- Needed: the part that presses a small propeller onto its seat and lets a technician tighten it from above. Heights are from the top of the propeller's hub.
- Propeller: polycarbonate hub, 12.5 mm across with a 5 mm bore. Its blades stay below height 0. The seat under the hub is 9 mm across.
- Shaft: M5, passes up through the part.
- Nut: a round threaded nut, 7.03 mm outside, with its lower end at 0.8. It must turn with this part.
- Tightening torque 0.6 N m, which gives 600 N of clamp.
- It spins at 35,000 rpm, close to fingers.
- Indoor use; 800 a year.

A part that is round about a fast axis is best turned, and 6061 is strong enough for these loads. Black anodising protects it.

The clamp goes through a 9 mm land, opposite the seat under the hub, so the hub is squeezed and not bent. With the 5.2 mm bore that leaves 42 mm², or 14 MPa on the polycarbonate. Outside the land the underside is relieved by 0.5 mm.

The nut sits in a 7 mm pocket, 0.03 mm tight, on a floor 0.8 mm thick. The 12.7 mm boss round it gives the press fit a stiff wall.

There are no flats or wings to catch a finger. Four 1.6 mm holes at 8.1 mm radius take a pin spanner. If only two pins bear, each takes 37 N on 1.3 mm of flange, about 18 MPa. The rim is 21.5 mm across, with a rounded top edge.

The part in build123d (millimetres):

```python
"""Collar."""

from build123d import *

LEAD_IN = 0.3
HUB_D = 9
COLLAR_D, COLLAR_RIM, COLLAR_STEP_D, COLLAR_T = 21.5, 1.4, 19, 1.8
COLLAR_BOSS_D, COLLAR_H, COLLAR_EDGE, COLLAR_FLOOR, COLLAR_BORE = 12.7, 6.5, 0.8, 0.8, 5.2
COLLAR_NECK = (9.6, 0.9)  # a step round the nut: diameter, height
COLLAR_LAND_D, COLLAR_RELIEF = HUB_D, 0.5  # the underside bears on the propeller's hub opposite the seat
PIN_R, PIN_D, PINS = 8.1, 1.6, 4  # for a pin spanner
DOME_D = 7
UP = (Align.CENTER, Align.CENTER, Align.MIN)


def half_section(points, rounds=()):
    """The half section (radius, z) of a round piece; rounds: (corner, radius)."""
    with BuildSketch() as section:
        with BuildLine():
            Polyline(*points, close=True)
        make_face()
        for corner, radius in rounds:
            fillet(section.vertices().sort_by_distance((*corner, 0))[0], radius)
    return Plane.XZ * section.sketch


r, step, boss, seat, bore = COLLAR_D / 2, COLLAR_STEP_D / 2, COLLAR_BOSS_D / 2, DOME_D / 2, COLLAR_BORE / 2
neck, shoulder, land = COLLAR_NECK[0] / 2, COLLAR_H - COLLAR_NECK[1], COLLAR_LAND_D / 2
with BuildPart() as collar:
    revolve(half_section([(bore, 0), (land, 0), (land + COLLAR_RELIEF, COLLAR_RELIEF), (r, COLLAR_RELIEF), (r, COLLAR_RIM), (step + LEAD_IN, COLLAR_RIM), (step, COLLAR_T), (boss, COLLAR_T),
                          (boss, shoulder), (neck, shoulder), (neck, COLLAR_H), (seat + 2 * LEAD_IN, COLLAR_H), (seat, COLLAR_H - 2 * LEAD_IN), (seat, COLLAR_FLOOR), (bore, COLLAR_FLOOR)],
                         [((r, COLLAR_RIM), 2 * LEAD_IN), ((boss, shoulder), COLLAR_EDGE), ((neck, COLLAR_H), LEAD_IN), ((boss, COLLAR_T), 0.4)]), Axis.Z)
    with PolarLocations(PIN_R, PINS):
        Cylinder(PIN_D / 2, COLLAR_T, align=UP, mode=Mode.SUBTRACT)

result = collar.part
```
